Under a robot's wrist, one part joins a round neck, 150 mm across, to two square rails of 30 mm that carry the jaws of a bag gripper. From the wrist's axis, six M10 screws rise through it on a 125 mm circle from 30°. The rails run along x at y = ±150, with M8 screws at x = ±85. A guided cylinder hangs in the middle by M6 screws at (±46, ±14), under the neck. Three hose clips need M6 threads at (−60, 100) and (±90, 109). In a hard stop it carries 2.7 kN downward and a tilting moment of 370 N m. Its mass adds to the arm's load. Sixty a year, in corrosive dust.

Load comes in at the rails and leaves through the neck, so the plate bends over the 75 mm between the neck's rim and a rail's middle. One rail takes half of 2.7 kN plus 370 / 0.3, together 2.6 kN, which bends the plate with 195 N m. At 220 mm wide and 12 mm thick it sees 37 MPa, well inside what 6061-T6 stands.

In aluminium it weighs about 2.3 kg; steel of the same size would be nearly three times that.

The length of 330 mm ends flush with the rails' outer faces. The cylinder's screws lie under the neck, so their heads are countersunk. All holes run straight through, so a laser-cut blank drilled in a jig is enough.

The model, in FreeCAD:

```python
"""Gripper plate."""

import math
import FreeCAD as App
import Part
from FreeCAD import Vector

CLEAR = {4: 4.5, 5: 5.5, 6: 6.6, 8: 9, 10: 11, 12: 13.5, 16: 17.5, 20: 22}


def polar(radius, degrees):
    return radius * math.cos(math.radians(degrees)), radius * math.sin(math.radians(degrees))


def circle_of(diameter, count, start=0):
    return [polar(diameter / 2, start + k * 360 / count) for k in range(count)]


def grid(xs, ys):
    return [(x, y) for x in xs for y in ys]


TOOL_BOLTS = circle_of(125, 6, 30)
PLATE_T = 12
RAIL = 30
RAIL_AT = 150
TOP_SCREW_X = 85
AIR_CLIP = (-60, 100)
PRESSER_MOUNT = grid((-46, 46), (-14, 14))
SWITCH_CLIPS = grid((90, -90), (109,))


def pierce(part, points, diameter):
    """Round holes through the plate."""
    return part.cut([Part.makeCylinder(diameter / 2, PLATE_T, Vector(x, y, 0)) for x, y in points])


def countersink(part, z, points, m, depth):
    """Countersunk screw holes, down from height z."""
    head_r = 1.12 * m
    hole_r = CLEAR[m] / 2
    head_depth = head_r - hole_r
    head = Part.makeCone(hole_r, head_r, head_depth, Vector(0, 0, -head_depth))
    shank = Part.makeCylinder(hole_r, depth - head_depth, Vector(0, 0, -depth))
    tool = head.fuse(shank)
    return part.cut([tool.translated(Vector(x, y, z)) for x, y in points])


width, length = 220, 2 * RAIL_AT + RAIL
plate = Part.makeBox(width, length, PLATE_T, Vector(-width / 2, -length / 2, 0))
corners = [e for e in plate.Edges if e.BoundBox.ZLength > PLATE_T / 2]
plate = plate.makeFillet(10, corners)

plate = pierce(plate, TOOL_BOLTS, CLEAR[10])
plate = pierce(plate, [AIR_CLIP, *SWITCH_CLIPS], 6)
plate = pierce(plate, grid((-TOP_SCREW_X, TOP_SCREW_X), (-RAIL_AT, RAIL_AT)), CLEAR[8])
plate = countersink(plate, PLATE_T, PRESSER_MOUNT, 6, PLATE_T)

result = plate.removeSplitter()
Part.show(result)
```
